Drive-end flange of a servo motor: it bolts to the machine and carries the fixed bearing. Datum: mounting face z = 0, machine at +z.
- Machine: flange 98 mm square, pilot 95 j6 x 3, four M8 screws on a 115 circle at 45°.
- Bearing 47 x 14, from z -5 to -19. A plate clamps it from behind by three M3 screws at radius 29.5 (90°, 210°, 330°).
- Shaft 20 mm; its circlip starts at z -3.8 and reaches radius 13.6.
- Housing: face at z -9, bore 88 H7 x 5 deep. Four M4 screws at (±43.7, ±25) end at z -3. A 3 mm dowel at (40.3, -29.2) stands out 3.
- Housing hollows reach (26.5, 45) and (32.3, 32), and a key groove in its bore, 3.2 mm wide, reaches radius 45.6 at 15°; the joint is sealed outside them.
- Loads: 836 N radial at the bearing, up to 263 N axial, 21 Nm.
- Dust and splash, IP64.
- 20,000 a year.

A bearing seat, two centring diameters and a sealed face must share one piece. It is die cast in A380, then turned on both sides, with bearing seat and rear spigot in one set-up so that these two run true to each other.

The bearing hub is 54 mm outside, which leaves 3.5 mm round the 47 mm seat. A 3.5 mm web and six 2.5 mm ribs on each side tie it to the rim, instead of a solid plate.

The hub stops 0.2 mm short of the bearing's rear face, so the clamp plate always presses on the bearing. Its M3 holes are blind, so they open no way in from the mounting face. A lip bored 20.6 mm leaves a 0.3 mm gap round the shaft.

The rear spigot is 87.98 js7, which always enters an 88 H7 bore. The dowel's hole is 3.2 mm, so the dowel sets only the angle. A groove 1.15 mm deep squeezes a 1.5 mm O-ring by 23%.

The part in build123d (millimetres):

```python
"""Front flange."""

import math
from build123d import *

def sin(degrees):
    return math.sin(math.radians(degrees))


def cos(degrees):
    return math.cos(math.radians(degrees))


def tan(degrees):
    return math.tan(math.radians(degrees))


def polar(radius, degrees):
    return radius * cos(degrees), radius * sin(degrees)


def four_holes(x, y):
    return [(x, y), (-x, y), (-x, -y), (x, -y)]


STOCK = 0.5  # left on castings for machining
LEAD = 0.5  # lead-in chamfers
EDGE_BREAK = 0.4  # on edges that a hand meets
DRAFT, CORE_DRAFT = 1, 2
POINT = 140  # drills
PITCH = {2.5: 0.45, 3: 0.5, 4: 0.7, 5: 0.8, 6: 1.0}
FRAME, FLANGE_T, FLANGE_R = 98, 9, 9
PILOT_D, PILOT_H = 95, 3
MOUNT_D, MOUNT_HOLES = 9, [polar(115 / 2, 45 + 90 * k) for k in range(4)]
HALF = FRAME / 2
TIES = four_holes(43.7, 25)
TIE_D = 4
DOWEL = (40.3, -29.2)
DOWEL_SLIP_D = 3.2
DOWEL_SLIP_L = 3.4
SPIGOT_D, SPIGOT_L, SPIGOT_BORE = 87.98, 4.5, 82  # js7 in the housing's H7, so that it always enters
GROOVE_W = 2
GROOVE_DEPTH = 1.15
HOUSING_SEAL_PATH = [(46.7, 11.7, 10), (34.4, 31.3, 10), (27.6, 46.7, 3.5)]  # a quarter, as (x, y, corner radius)
RECESS_D, RECESS, WEB_Z, WEB_T, LIP_T, LIP_BORE, CLIP_ROOM_D = 89.5, 1.5, -5, 3.5, 1.4, 20.6, 34
FACE_POCKETS, FACE_POCKET_L = [((43, 31.3), (43, 31.8), 5), ((31.5, 43), (25.5, 44.5), 4.4)], 4  # from, to, wide
FRONT_BEARING, FRONT_BEARING_Z = (20, 28.6, 47, 14), -5  # 6204: bore, inner ring, outside, width
FRONT_HUB_D, FLANGE_RIB_T, FLANGE_RIB_Z, KEEPER_BOSS_D = 54, 2.5, -12.5, 8
KEEPER_Z = FRONT_BEARING_Z - FRONT_BEARING[3]
FRONT_HUB_Z = KEEPER_Z + 0.2  # the keeper clamps the narrowest bearing too
KEEPER_SCREW_R = 29.5
KEEPER_ANGLES = (90, 210, 330)
KEEPER_SCREWS = [polar(KEEPER_SCREW_R, a) for a in KEEPER_ANGLES]
KEEPER_THREAD = 3
KEEPER_THREAD_L = 7.5
KEEPER_HOLE_L = 9
UP = (Align.CENTER, Align.CENTER, Align.MIN)


def rounded(before, corner, after):
    """Start, middle and end of the arc that rounds a corner (x, y, radius); a sharp corner is one point."""
    point = Vector(*corner[:2])
    if len(corner) < 3:
        return [point]
    back, on = ((Vector(*c[:2]) - point).normalized() for c in (before, after))
    half = back.get_angle(on) / 2
    return [point + back * corner[2] / tan(half), point + (back + on).normalized() * corner[2] * (1 / sin(half) - 1), point + on * corner[2] / tan(half)]


def outline(corners, plane=Plane.XY):
    """A closed outline through corners (x, y) or (x, y, radius)."""
    turns = [rounded(corners[k - 1], c, corners[(k + 1) % len(corners)]) for k, c in enumerate(corners)]
    edges = []
    for last, turn in zip([turns[-1], *turns], turns):
        edges += [Edge.make_line(last[-1], turn[0])] + ([Edge.make_three_point_arc(*turn)] if len(turn) > 1 else [])
    with BuildSketch(plane) as sketch:
        make_face(edges)
    return sketch.sketch


def half_section(corners):
    """(radius, z) corners, to be revolved about Z."""
    return outline(corners, Plane.XZ)


def all_round(quarter):
    """A quarter's corners, mirrored about both axes."""
    upper = quarter + [(-x, y, *r) for x, y, *r in quarter[::-1] if x]
    return upper + [(-x, -y, *r) for x, y, *r in upper if y]


def bore_section(d, depth, thread=None, thread_l=0):
    """A blind hole from z = 0 down, with the drill's point; a thread is plain at its major diameter."""
    mouth = [(thread / 2, 0), (thread / 2, -thread_l), (d / 2, -thread_l)] if thread else [(d / 2, 0)]
    return [(0, 0), *mouth, (d / 2, -depth), (0, -depth - d / 2 / tan(POINT / 2))]


def blind_hole(d, depth, thread_l=0):
    with BuildPart() as hole:
        revolve(half_section(bore_section(d - PITCH[d], depth, d, thread_l) if thread_l else bore_section(d, depth)), Axis.Z)
    return hole.part


def seal_groove(quarter):
    with BuildSketch() as groove:
        for side, mode in ((1, Mode.ADD), (-1, Mode.SUBTRACT)):
            make_face(outline(all_round(quarter)).wire().offset_2d(side * GROOVE_W / 2).edges(), mode=mode)
    return groove.sketch


def pockets(slots, z):
    """Slots that core a thick place, in all four quarters."""
    with BuildSketch(Plane.XY.offset(z)) as sketch:
        for start, end, wide in slots:
            for sx, sy in four_holes(1, 1):
                SlotArc(Edge.make_line((sx * start[0], sy * start[1]), (sx * end[0], sy * end[1])), wide)
    return sketch.sketch


def spigot_corners(z, way):
    """A spigot from its end to its shoulder at z; it points along way."""
    r = SPIGOT_D / 2
    return [(x, z + way * along) for x, along in ((SPIGOT_BORE / 2 - 1, SPIGOT_L), (r - LEAD, SPIGOT_L), (r, SPIGOT_L - LEAD), (r, 0))]


def spigot_cut(z, way):
    far = z + way * (SPIGOT_L + 2)
    return half_section([*spigot_corners(z, way), (FRAME, z), (FRAME, far), (SPIGOT_BORE / 2 - 1, far)])


KEEPER_CORE_D = KEEPER_THREAD - PITCH[KEEPER_THREAD] - 0.1


def flange_casting():
    back, web, hub_end, front = -FLANGE_T - STOCK, WEB_Z - WEB_T, FRONT_HUB_Z - STOCK, PILOT_H + STOCK
    pilot, spigot, seat, hub = PILOT_D / 2 + STOCK, SPIGOT_D / 2 + STOCK, FRONT_BEARING[2] / 2 - STOCK, FRONT_HUB_D / 2
    with BuildPart() as casting:
        with BuildSketch(Plane.XY.offset(back)):
            RectangleRounded(FRAME, FRAME, FLANGE_R)
        extrude(amount=FLANGE_T + 2 * STOCK, taper=DRAFT)
        chamfer(casting.edges().group_by(Axis.Z)[-1], STOCK + EDGE_BREAK)
        Cylinder(PILOT_D / 2 - 1, FRAME, mode=Mode.SUBTRACT)
        revolve(half_section([
            (LIP_BORE / 2 - STOCK - 0.2, -RECESS), (hub, -RECESS, 1), (hub + 0.3, WEB_Z, 1), (RECESS_D / 2 - 0.5, WEB_Z, 1), (RECESS_D / 2, front), (pilot - 0.2, front), (pilot, STOCK),
            (pilot, back), (spigot + 0.2, back), (spigot, back - SPIGOT_L), (SPIGOT_BORE / 2, back - SPIGOT_L), (SPIGOT_BORE / 2 - 0.4, web, 1),
            (hub + 0.6, web, 1), (hub, hub_end), (seat + 0.1, hub_end), (seat - 0.6, FRONT_BEARING_Z - STOCK),
            (CLIP_ROOM_D / 2 + 0.3, FRONT_BEARING_Z - STOCK), (CLIP_ROOM_D / 2, -RECESS - LIP_T, 0.8), (LIP_BORE / 2 - STOCK, -RECESS - LIP_T)]), Axis.Z)
        for z, outer, start in ((FLANGE_RIB_Z, SPIGOT_BORE / 2, KEEPER_ANGLES[0]), (-RECESS - 0.5, RECESS_D / 2, 0)):
            with BuildSketch(Plane.XY.offset(z)):
                with PolarLocations((hub + outer) / 2, 6, start):
                    Rectangle(outer - hub + 2, FLANGE_RIB_T)
            extrude(amount=WEB_Z - WEB_T / 2 - z, taper=-2 * CORE_DRAFT)
        with Locations(*[(x, y, hub_end) for x, y in KEEPER_SCREWS]):
            Cone(KEEPER_BOSS_D / 2, KEEPER_BOSS_D / 2 + 0.5, web + 1 - hub_end, align=UP)
            Cone(KEEPER_CORE_D / 2, KEEPER_CORE_D / 2 - 0.25, KEEPER_THREAD_L, align=UP, mode=Mode.SUBTRACT)
        revolve(half_section([(0, FRONT_BEARING_Z - STOCK), (seat - 0.6, FRONT_BEARING_Z - STOCK), (seat + 0.1, hub_end), (0, hub_end)]), Axis.Z, mode=Mode.SUBTRACT)
        for holes, d in ((MOUNT_HOLES, MOUNT_D - 0.6), (TIES, TIE_D - PITCH[TIE_D] - 0.2)):
            with Locations(*[(x, y, back) for x, y in holes]):
                Cone(d / 2 - 0.35, d / 2, FLANGE_T + 2 * STOCK, align=UP, mode=Mode.SUBTRACT)
        extrude(pockets(FACE_POCKETS, STOCK), FACE_POCKET_L + STOCK, dir=(0, 0, -1), taper=3 * CORE_DRAFT, mode=Mode.SUBTRACT)
        chamfer(casting.edges(Select.LAST).group_by(Axis.Z)[-1], STOCK + EDGE_BREAK)
    return casting.part


pilot, seat = PILOT_D / 2, FRONT_BEARING[2] / 2
with BuildPart() as flange:
    add(flange_casting())
    revolve(half_section([(0, PILOT_H), (pilot - LEAD, PILOT_H), (pilot, PILOT_H - LEAD), (pilot, 0), (FRAME, 0), (FRAME, 9), (0, 9)]), Axis.Z, mode=Mode.SUBTRACT)
    revolve(spigot_cut(-FLANGE_T, -1), Axis.Z, mode=Mode.SUBTRACT)
    chamfer(flange.faces().filter_by(Plane.XY).sort_by_distance((HALF, 0, -FLANGE_T))[0].outer_wire().edges(), EDGE_BREAK)
    extrude(Pos(0, 0, -FLANGE_T) * seal_groove(HOUSING_SEAL_PATH), GROOVE_DEPTH, dir=(0, 0, 1), mode=Mode.SUBTRACT)
    revolve(half_section([(0, FRONT_BEARING_Z), (seat, FRONT_BEARING_Z), (seat, FRONT_HUB_Z + LEAD), (seat + LEAD, FRONT_HUB_Z), (HALF, FRONT_HUB_Z), (HALF, -HALF), (0, -HALF)]), Axis.Z, mode=Mode.SUBTRACT)
    Hole(LIP_BORE / 2)
    with Locations(*MOUNT_HOLES):
        Hole(MOUNT_D / 2)
    chamfer(flange.edges(Select.LAST).filter_by(GeomType.CIRCLE), EDGE_BREAK)
    with Locations(*TIES):
        Hole(TIE_D / 2)
    with Locations(*[Location((x, y, FRONT_HUB_Z), (180, 0, 0)) for x, y in KEEPER_SCREWS]):
        add(blind_hole(KEEPER_THREAD, KEEPER_HOLE_L, KEEPER_THREAD_L), mode=Mode.SUBTRACT)
    with Locations(Location((*DOWEL, -FLANGE_T), (180, 0, 0))):
        add(blind_hole(DOWEL_SLIP_D, DOWEL_SLIP_L), mode=Mode.SUBTRACT)

result = flange.part
```
